Under the right wing of a survey drone a removable cover carries the aileron servo, and something inside the 1 mm lower skin must take the cover's four screws, because the skin is too thin; 50 are needed a year. From the cover's centre, the skin's opening is 48 mm spanwise by 50 fore and aft, the cover is 66 x 70, and its 2.2 mm tapping screws stand on 56 x 60 and reach 7.2 mm inward from the skin's outer face. A rib's face lies 37 mm inboard and a spar's face 39 mm aft, the skin there follows a tapered wing section of 326 mm chord, 13% thick with 2% camber, and the servo's rod pulls with up to 41 N in damp air.

The screws need depth, and the skin they sit behind is curved and tapered. A ring cut from flat sheet would touch it only in places, so I print this one in PA12 powder with its outer face following the skin at a 0.1 mm glue gap. Fifty a year doesn't pay for a mould.

The ring is 6.5 mm thick. Seen from the skin's outer face it reaches from 1.1 to 7.6 mm, so screws that end at 7.2 stay inside it and use nearly all of its depth. Their pilot holes are 1.7 mm, for threads that form themselves in nylon.

In plan it matches the cover's 66 x 70 outline and the skin's 48 x 50 opening. That leaves a band 9 to 10 mm wide for glue, with the screws near its middle, and it clears rib and spar by 4 mm. The 41 N of the rod spreads over the whole band.

The part in CadQuery (millimetres):

```python
"""Right servo frame, drawn where it sits in the wing.

x runs to the right from the aircraft's middle, y forward from the wing's trailing edge, z up from its chord plane.
The cover's centre is at x = 931, y = 161.5; the face that is glued to the skin looks down.
"""

from math import sqrt
import cadquery as cq

BOOM_X = 500
SKIN = 1
PLY = 4
BOND = 0.1
TE_R = 1.5  # trailing edges are rounded
TRIM_R = 3.5  # corners of routed openings
SADDLE_HALF = 25
PANEL_ROOT = BOOM_X + SADDLE_HALF
PANEL_TIP = 1838
WING_FOIL = (0.13, 0.02)
BOOM_CHORD, TIP_CHORD = 372, 222
OUTER_RIBS = (PANEL_ROOT + 2, PANEL_ROOT + 58, 738, 892, 1100, 1318, 1490, 1680)
FRAME_T = 6.5
PILOT_HOLE = 1.7
AILERON_HINGE = 88
AILERON_GAP = 1.5  # at each end, for scatter and warmth
AILERON_X = (OUTER_RIBS[3] + PLY / 2 + AILERON_GAP, OUTER_RIBS[5] - PLY / 2 - AILERON_GAP)
HORN_X = 7.5
LINK = 66
COVER_AT, COVER, COVER_SCREWS, COVER_OPENING = (28, LINK + 7.5), (66, 70), (56, 60), (48, 50)


def steps(a, b, n):
    return [a + (b - a) * k / n for k in range(n + 1)]


def foil_point(foil, le, te, s, side, inset=0):
    """(y, height) on a NACA four-digit section, s from 0 at the nose to 1 at the tail, moved inward by inset."""
    def plain(s):
        u = s * s
        thick = 5 * foil[0] * (0.2969 * s - 0.126 * u - 0.3516 * u ** 2 + 0.2843 * u ** 3 - 0.1036 * u ** 4)
        camber = foil[1] * ((0.8 * u - u * u) / 0.16 if u < 0.4 else (0.2 + 0.8 * u - u * u) / 0.36)
        return cq.Vector(le - u * (le - te - TE_R), (le - te) * (thick + side * camber) + TE_R * u, 0)
    way = (plain(s + 1e-4) - plain(s - 1e-4)).normalized()
    return plain(s).x - inset * way.y, plain(s).y + inset * way.x


def foil_section(x, side, inset):
    """One side of the outer panel's section, from nose to tail, closed along the chord."""
    le = BOOM_CHORD + (TIP_CHORD - BOOM_CHORD) * (x - PANEL_ROOT) / (PANEL_TIP - PANEL_ROOT)
    te = 0
    r = TE_R - inset
    points = [(y, side * z) for y, z in (foil_point(WING_FOIL, le, te, s, side, inset) for s in steps(0, 1, 16)[1:-1])]
    shoulder = (te + TE_R, side * r)
    return (
        cq.Workplane("YZ", origin=(x, 0, 0))
        .moveTo(le - inset, 0)
        .spline([*points, shoulder], parameters=steps(0, 1, 16), includeCurrent=True)
        .threePointArc((te + TE_R - r / sqrt(2), side * r / sqrt(2)), (te + inset, 0))
        .close()
        .val()
    )


centre_x = AILERON_X[0] + HORN_X + COVER_AT[0]
centre_y = AILERON_HINGE + COVER_AT[1]
plan = cq.Workplane("XY", origin=(centre_x, centre_y, -2))

# The frame in plan, with its window and pilot holes
window = plan.rect(*COVER_OPENING).extrude(-60).edges("|Z").fillet(TRIM_R)
screws = plan.rarray(*COVER_SCREWS, 2, 2).circle(PILOT_HOLE / 2).extrude(-60)
frame = plan.rect(*COVER).extrude(-60).edges("|Z").fillet(TRIM_R).cut(window).cut(screws)

# Bonded inside the lower skin, to take the cover's screws
ends = (centre_x - COVER[0] / 2 - 2, centre_x + COVER[0] / 2 + 2)
inside = cq.Workplane(obj=cq.Solid.makeLoft([foil_section(x, -1, SKIN + BOND) for x in ends], True))

result = frame.intersect(inside).cut(inside.translate((0, 0, FRAME_T)))
```
